One finger on this small lever opens a carburettor's air passage to restart a hot engine. It shares a pivot with the clutch lever below; heights are from that lever's middle plane, x and y from the pivot axis.

- Pivot: 8.9 mm shank. The bolt's 12 mm flange bears down at 22.2 mm; a 13 mm wave washer pushes up at 17.8 mm, above a 16 mm collar.
- Cable: axis 27.5 mm ahead of the pivot, at 6° to x, 21.5 mm high; 6 mm barrel nipple, 1.2 mm wire, 30 N. Stroke 7 to 10 mm.
- Rest: against a bracket face at x 9.2.
- End stop: a fixed post, 4.6 mm thick, 11.5 mm from the pivot at 92° from x, its top at 20 mm.

The wire must go in with the lever fitted. Expect mud, falls and the odd 100 N yank. Quantity: 20,000 a year.

The stroke sets the swing: with the nipple 27 mm from the pivot, 18° give 2 × 27 × sin 9° = 8.4 mm. The finger tip sits 45 mm out, so 30 N on the cable needs 18 N.

I forge it in 6061-T6, because the slim arm must survive falls. Its section is about 3.7 × 8.5 mm at the root, where a 100 N yank gives roughly 100 MPa, well under half of yield.

The eye is spot-faced on both sides to 4.4 mm, to match the gap between flange and washer, and runs on the shank without a bush, since the load is light and rare. The head steps up beside it to give the nipple a pocket 7 mm deep, under a 1.5 mm roof. A groove 5.4 mm wide in the underside passes over the post with 0.5 mm above it, and its end meets the post at 18°. The wire enters by a slot from below and swings in a 1.6 mm slit.

The model, in FreeCAD:

```python
"""Hot-start lever; its origin lies on the pivot axis, in its parting plane, 20.5 mm above the clutch lever's middle plane."""

import FreeCAD as App
import Part
from FreeCAD import Vector
from math import cos, radians, sin, tan

CAST_DRAFT, FORGE_DRAFT = 1.5, 3
DECK_Z = 8
LEFT_X = 8.7
POST_AT, POST_ANGLE, POST_R, POST_Z = 11.5, 92, 2.3, 20  # ends the hot-start lever's stroke
HOT_CABLE_Z = 21.5
HOT_SLIT_W = 1.6
PIVOT_D = 9
COLLAR_H = 9.3
HOT_PLAY = 0.5  # between the collar and the hot-start lever
SAW_ANGLE = -33  # slant of the wire slit's floor
HOT_EYE_R, HOT_UNDER, HOT_EYE_TOP, HOT_TOP, HOT_EDGE_R = 8.5, 3, 2, 5.5, 1.2
HOT_TIP_AT, HOT_TIP_R = (-30.8, 33.4), 3.2
SPOT_FACE, SPOT_D, COLLAR_FACE_D = 0.3, 12.5, 17.5
HOT_Z = DECK_Z + COLLAR_H + HOT_PLAY + HOT_UNDER - SPOT_FACE
HOT_NIPPLE_AT, HOT_NIPPLE_D, HOT_NIPPLE_TOP = (1, 27), 6.2, 4  # for a 5 or 6 mm barrel nipple
HOT_SWING, GROOVE_W, GROOVE_Z = 18, 5.4, POST_Z + 0.5 - HOT_Z

ORIGIN, Z_AXIS = Vector(0, 0, 0), Vector(0, 0, 1)


def polar(r, angle, run=0):
    """The point at that radius and angle, moved by run along the tangent."""
    a = radians(angle)
    return Vector(r * cos(a) - run * sin(a), r * sin(a) + run * cos(a), 0)


def path(*corners):
    """The edges from the first corner to the last: (x, y) or, in between, (x, y, radius)."""
    points = [Vector(c[0], c[1], 0) for c in corners]
    edges, start = [], points[0]
    for i in range(1, len(corners) - 1):
        corner = points[i]
        if len(corners[i]) > 2:
            r = corners[i][2]
            back = (points[i - 1] - corner).normalize()
            ahead = (points[i + 1] - corner).normalize()
            half = back.getAngle(ahead) / 2
            first = corner + back * (r / tan(half))
            middle = corner + (back + ahead).normalize() * (r / sin(half) - r)
            last = corner + ahead * (r / tan(half))
            edges.append(Part.LineSegment(start, first).toShape())
            edges.append(Part.Arc(first, middle, last).toShape())
            start = last
        else:
            edges.append(Part.LineSegment(start, corner).toShape())
            start = corner
    edges.append(Part.LineSegment(start, points[-1]).toShape())
    return edges


def outline(*corners):
    """A face from its corners: (x, y) or, after the first, (x, y, radius)."""
    return Part.Face(Part.Wire(path(*corners, corners[0])))


def turned(*corners):
    """A round body about z from its corners: (r, z) or (r, z, radius)."""
    return outline(*corners).rotated(ORIGIN, Vector(1, 0, 0), 90).revolve(ORIGIN, Z_AXIS, 360)


def inset(edge, distance, height):
    """The edge moved to its left by distance, and up by height."""
    a, b = edge.ParameterRange
    points = []
    for t in (a, (a + b) / 2, b):
        along = edge.tangentAt(t)
        points.append(edge.valueAt(t) + Vector(-along.y * distance, along.x * distance, height))
    if isinstance(edge.Curve, Part.Circle):
        return Part.Arc(*points).toShape()
    return Part.LineSegment(points[0], points[2]).toShape()


def slab(plan, height, angle, edge, within=None):
    """The drafted plan, cut down to what lies within another body, with its upper edges rounded."""
    top = [inset(e, height * tan(radians(angle)), height) for e in plan]
    body = Part.makeLoft([Part.Wire(plan), Part.Wire(top)], True, True)
    if within is not None:
        body = body.common(within)

    def on_rim(e):
        # Not the edges at the foot or up the sides, nor those straight across the step
        box = e.BoundBox
        return box.ZMin > 1 and (box.YLength > 0.1 or e.CenterOfMass.y > 20)

    return body.makeFillet(edge, [e for e in body.Edges if on_rim(e)])


def cable_pocket(at, d, top, z, slit):
    """The nipple's pocket, the wire's entry slot from below, and the slit at height z in which the wire swings."""
    x, y = at
    pocket = Part.makeCylinder(d / 2, 10 + top, Vector(x, y, -10))
    entry = Part.makeBox(slit, 12, 10 + z + slit / 2, Vector(x - slit / 2, y, -10))
    swing = (
        Part.makeBox(40, 20, slit, Vector(-20, -slit / 2, -slit / 2))
        .rotated(ORIGIN, Z_AXIS, SAW_ANGLE)
        .translated(Vector(x, y, z))
    )
    return pocket.fuse(entry).fuse(swing)


def hot_forging():
    heel = LEFT_X + HOT_Z * tan(radians(CAST_DRAFT))  # rests on the bracket's face
    plan = path((HOT_EYE_R, 0), (HOT_EYE_R, 15, 20), (heel, 22, 20), (heel, 32, 3), (-2, 32, 10), (-11, 29.3, 10), (-24, 30.8, 10), (-30.5, 35.5, 1.8),
                (-33.5, 32.3, 1.8), (-24, 27.2, 14), (-HOT_EYE_R, 25, 3), (-HOT_EYE_R, 0))
    plan.append(Part.Arc(Vector(-HOT_EYE_R, 0, 0), Vector(0, -HOT_EYE_R, 0), Vector(HOT_EYE_R, 0, 0)).toShape())
    # The head steps down to the eye
    step = outline((-10, -1), (40, -1), (40, HOT_TOP), (12, HOT_TOP, 2.5), (9.5, HOT_EYE_TOP, 1.5), (-10, HOT_EYE_TOP)).extrude(Vector(0, 0, 80))
    step.Placement = App.Placement(Vector(-40, 0, 0), App.Rotation(Vector(1, 1, 1), 120))
    upper = slab(plan, HOT_TOP + 1, FORGE_DRAFT, HOT_EDGE_R, step)
    under = slab(plan, HOT_UNDER, FORGE_DRAFT, HOT_EDGE_R).mirror(ORIGIN, Z_AXIS)
    # Ball tip, its seam turned into the arm
    tip = turned((0, 0.3 - HOT_UNDER), (HOT_TIP_R - 0.15, 0.3 - HOT_UNDER, 2.3), (HOT_TIP_R, 0), (HOT_TIP_R - 0.3, HOT_TOP + 0.6, 2.5), (0, HOT_TOP + 0.6))
    tip = tip.rotated(ORIGIN, Z_AXIS, -33).translated(Vector(*HOT_TIP_AT, 0))
    return upper.fuse(under).fuse(tip)


def groove_ends():
    """The stop post meets the second one at full stroke."""
    return polar(POST_AT, POST_ANGLE + 1), polar(POST_AT, POST_ANGLE - HOT_SWING, GROOVE_W / 2 - POST_R)


lever = hot_forging()
# Spot faces for the bolt's head and the collar
for z, d in ((HOT_EYE_TOP - SPOT_FACE, SPOT_D), (SPOT_FACE - HOT_UNDER - 1, COLLAR_FACE_D)):
    lever = lever.cut(Part.makeCylinder(d / 2, 1, Vector(0, 0, z)))
lever = lever.cut(Part.makeCylinder(PIVOT_D / 2, 20, Vector(0, 0, -10)))
# Groove for the fixed stop post
p0, p1 = groove_ends()
along = (p1 - p0).normalize() * (GROOVE_W / 2)
side = Vector(-along.y, along.x, 0)
groove = Part.Wire([
    Part.LineSegment(p0 - side, p1 - side).toShape(),
    Part.Arc(p1 - side, p1 + along, p1 + side).toShape(),
    Part.LineSegment(p1 + side, p0 + side).toShape(),
    Part.Arc(p0 + side, p0 - along, p0 - side).toShape(),
])
lever = lever.cut(Part.Face(groove).extrude(Vector(0, 0, -HOT_UNDER)).translated(Vector(0, 0, GROOVE_Z)))
lever = lever.cut(cable_pocket(HOT_NIPPLE_AT, HOT_NIPPLE_D, HOT_NIPPLE_TOP, HOT_CABLE_Z - HOT_Z, HOT_SLIT_W))

result = lever.removeSplitter()
Part.show(result)
```
